Window over the score display of a toy robot; it also holds the display.
- Datum: the middle of the shell's opening, in the plane of the pane's front. This plane lies 1 to 3 mm below the shell's surface, at the bottom of a recess. x runs up the slope, which is 32.7° to level, y across, z outward.
- Opening: 41.4 x 15.2 mm. Behind it the shell has a seat at z −0.6.
- Two shell bosses for upright 2.2 mm screws end at x 6.5, y ±13.5, z −3.9. Their end faces are level, not parallel to the pane.
- Display: green LED digits, body 43 x 15 x 6 mm, soldered to a board with two 2.5 mm holes at x −9, y ±10.6.
- It's inserted from inside the shell.
- Falls of 850 mm and a child's fingers; the pane mustn't come out.
- 100,000 a year.

Green-tinted polycarbonate lets the green digits through, hides the board and takes a knock that would crack a brittle clear plastic. Moulding gives the pane, the display's pocket and all fixings in one piece.

The pane is 1.7 mm thick. Its front, 40.2 x 14.8 mm, fills the opening at the bottom of the recess, 1 to 3 mm below the shell's surface. A 43 x 18 mm flange behind it overlaps the seat by 0.8 mm at the ends and 1.4 mm at the sides, so it can't be pulled out.

Two side walls stand 15.4 mm apart and centre the 15 mm display. They are 6 mm deep, like the display, so its board lands on two bosses just as the display's face touches the pane.

The fixing ears lie level, to meet the bosses squarely. Their holes are moulded square to the pane, though, and an upright screw leans 32.7° to that. They are therefore slots, 3.3 x 2.5 mm.

The part in FreeCAD (millimetres):

```python
"""Lens."""

import math
import FreeCAD as App
import Part
from FreeCAD import Vector

RIB_DRAFT = 0.6
PLAY = 0.2  # between mouldings that slide or nest
SMALL_BOSS, SMALL_PILOT, SMALL_CLEAR = 4.6, 1.75, 2.5  # for 2.2 mm tapping screws
PANE_AT, PANE_SLOPE, PANE_L, PANE_W = (-59.6, 0, 64), 32.7, 41.4, 15.2
PANE = App.Placement(Vector(*PANE_AT), App.Rotation(Vector(0, 1, 0), -PANE_SLOPE))
LENS_SEAT, LENS_T, DISPLAY_L, DISPLAY_W, DISPLAY_T = 0.6, 1.7, 43, 15, 6
LENS_SCREWS, LENS_EAR_Z, LENS_EAR_T = [(-52, -13.5), (-52, 13.5)], 64.2, 2
DISPLAY_SCREWS, LENS_WALL_X = [(-9, -10.6), (-9, 10.6)], (-14, 12)


def slope(angle):
    return math.tan(math.radians(angle))


def rectangle(x0, x1, y0, y1, z, grow=0.0):
    """A wire around these sizes, with its edges moved outward by grow."""
    x0, x1, y0, y1 = x0 - grow, x1 + grow, y0 - grow, y1 + grow
    return Part.makePolygon([Vector(x0, y0, z), Vector(x1, y0, z), Vector(x1, y1, z), Vector(x0, y1, z), Vector(x0, y0, z)])


def rib(x0, x1, y0, y1, root, tip, angle=RIB_DRAFT):
    """A drafted block with these sizes at its tip."""
    wires = [rectangle(x0, x1, y0, y1, root, abs(tip - root) * slope(angle)), rectangle(x0, x1, y0, y1, tip)]
    return Part.makeLoft(wires, True, True)


def post(d, root, tip, at, angle=RIB_DRAFT):
    """A drafted round post, or the pin that cores a hole, of diameter d at its tip."""
    height = abs(tip - root)
    return Part.makeCone(d / 2 + height * slope(angle), d / 2, height, Vector(*at, root), Vector(0, 0, tip - root))


def pilot(d, mouth, end, at):
    """The drafted hole for a tapping screw, of diameter d at 3 mm from its mouth."""
    return post(d - 2 * (abs(end - mouth) - 3) * slope(RIB_DRAFT), mouth, end, at)


def rounded_block(length, width, height, radius, centre):
    """A block with round upright edges, standing on the centre of its base."""
    box = Part.makeBox(length, width, height, centre - Vector(length / 2, width / 2, 0))
    upright = [e for e in box.Edges if e.BoundBox.ZLength > height / 2]
    return box.makeFillet(radius, upright)


def slot(length, width, height, centre):
    """A block with round ends along x, standing on the centre of its base."""
    r = width / 2
    a = length / 2 - r
    p = [centre + Vector(x, y, 0) for x, y in [(-a, -r), (a, -r), (a + r, 0), (a, r), (-a, r), (-a - r, 0)]]
    curves = [Part.LineSegment(p[0], p[1]), Part.Arc(p[1], p[2], p[3]), Part.LineSegment(p[3], p[4]), Part.Arc(p[4], p[5], p[0])]
    return Part.Face(Part.Wire([c.toShape() for c in curves])).extrude(Vector(0, 0, height))


back, half = -LENS_T - DISPLAY_T, DISPLAY_W / 2 + PLAY

# level in the product, so that their screws stand upright
slab = Part.makeBox(30, 40, LENS_EAR_T, Vector(-70, -20, LENS_EAR_Z - LENS_EAR_T))
slab = slab.transformed(PANE.inverse().toMatrix())
ears = []
for x, y in LENS_SCREWS:
    at = PANE.inverse().multVec(Vector(x, y, LENS_EAR_Z - LENS_EAR_T / 2))
    at.z = back
    outline = rounded_block(6, 8.6, -back, 1, at - Vector(0, math.copysign(1, at.y), 0))
    ears.append(outline.cut(slot(3.3, SMALL_CLEAR, -back, at)).common(slab))

lens = rib(-DISPLAY_L / 2, DISPLAY_L / 2, -half - 1.3, half + 1.3, -LENS_T, -LENS_SEAT)
parts = [
    rib(-PANE_L / 2 + 0.6, PANE_L / 2 - 0.6, -PANE_W / 2 + PLAY, PANE_W / 2 - PLAY, -LENS_SEAT, 0),
    rib(*LENS_WALL_X, -half - 1.2, half + 1.2, -LENS_T, back),  # side walls
]
for at in DISPLAY_SCREWS:
    parts += [post(SMALL_BOSS, -LENS_T, back, at), post(SMALL_BOSS, -LENS_T, -LENS_SEAT, at)]
lens = lens.multiFuse(parts + ears).removeSplitter()
for at in DISPLAY_SCREWS:
    lens = lens.cut(pilot(SMALL_PILOT, back, back + 5.9, at))
lens = lens.cut(rib(-DISPLAY_L, DISPLAY_L, -half, half, back, -LENS_T))

result = lens.removeSplitter()
Part.show(result)
```
